When a switch unit is pushed onto an overhead busway, its steel case must be earthed before any phase connects, and stay earthed until after they part. The contact mounts on the case's flat, powder-coated rear wall, which ends up against the duct's face, and touches the top of the duct's bare upper lip, 24 mm deep; that surface may lie up to 1 mm below its nominal line. The phases touch when the case is still 13 mm from home, and earth must lead by at least 3 mm. A hanging clamp comes within 12 mm of the contact's centre line on one side; only fault current flows, and 2,000 are needed a year.

The contact has to be spring and conductor at once, so it is one finger of beryllium copper strip, 18 x 1.2 mm, blanked, formed and silver plated. At 18 mm wide it clears the clamp by 3 mm.

A flat foot lies on the wall above the duct, with two bolt holes 12 mm apart, so the finger cannot turn on its mounting. From there the strip slopes down and away from the wall to a rounded knuckle about 20 mm out. Unloaded, the knuckle reaches 1.6 mm below the lip's nominal line, so it still presses when the lip lies 1 mm low.

Past the knuckle the strip turns up again to 36 mm from the wall. This ramp meets the lip's front edge when the case is 22 to 24 mm from home, about 9 mm or more before the phases.

All bends have an inside radius of 2.4 mm, twice the strip's thickness, because the strip is formed already hard.

On powder coat the foot could leave the case unearthed, because its bolts have smooth washers that don't cut through. The case's designer is therefore asked to have the wall masked under the foot before coating, so that the strip is bolted down on bare steel. The mask is 20 x 33 mm, 1 mm larger than the foot's flat all round, so that no edge of the strip rides on the coat. A film of contact grease under the foot and around it keeps the bare steel from rusting.

The part in OpenSCAD (millimetres):

```openscad
// Earth stab. A spring finger that wipes onto the duct's bare upper lip before the stabs reach the bars. Own y runs up from the duct's top, own z to the duct.
// The foot needs bare steel: the case's wall must be masked under it, 20 x 33, before coating.

$fn = 96;

CONTACT_T = 1.2;
CONTACT_W = 18;
EARTH_STAB_BOLTS = [28, 40];  // above the duct
LIP = 24;

t = CONTACT_T;
eps = 0.01;

function heading(p, q) = atan2(q.y - p.y, q.x - p.x);
function normal(a) = [-sin(a), cos(a)];

// One edge of a bent strip, at a distance to the left of its middle line; r: the middle line's bend radius.
function edge(path, r, distance) =
    let (last = len(path) - 1, steps = ceil($fn / 4))
    [
        path[0] + distance * normal(heading(path[0], path[1])),
        for (i = [1 : last - 1])
            let (
                into = heading(path[i - 1], path[i]),
                out = heading(path[i], path[i + 1]),
                turn = (out - into + 540) % 360 - 180,
                setback = r * tan(abs(turn) / 2),
                centre = path[i] - setback * [cos(into), sin(into)]
                    + sign(turn) * r * normal(into)
            )
            for (k = [0 : steps])
                centre + (distance - sign(turn) * r) * normal(into + turn * k / steps),
        path[last] + distance * normal(heading(path[last - 1], path[last]))
    ];

// The section of a bent strip about its middle line; r: the inside radius.
module strip(path, t, r) {
    left = edge(path, r + t / 2, t / 2);
    right = edge(path, r + t / 2, -t / 2);
    polygon(concat(left, [for (i = [len(right) - 1 : -1 : 0]) right[i]]));
}

difference() {
    rotate([90, 0, 90])
        linear_extrude(height = CONTACT_W, center = true)
            strip([[EARTH_STAB_BOLTS[1] + 8, t / 2], [16, t / 2], [-1.8, LIP - 4], [8.5, LIP + 12]], t, 2 * t);
    for (v = EARTH_STAB_BOLTS)
        translate([0, v, -eps])
            cylinder(r = 2.75, h = t + 2 * eps);
}
```
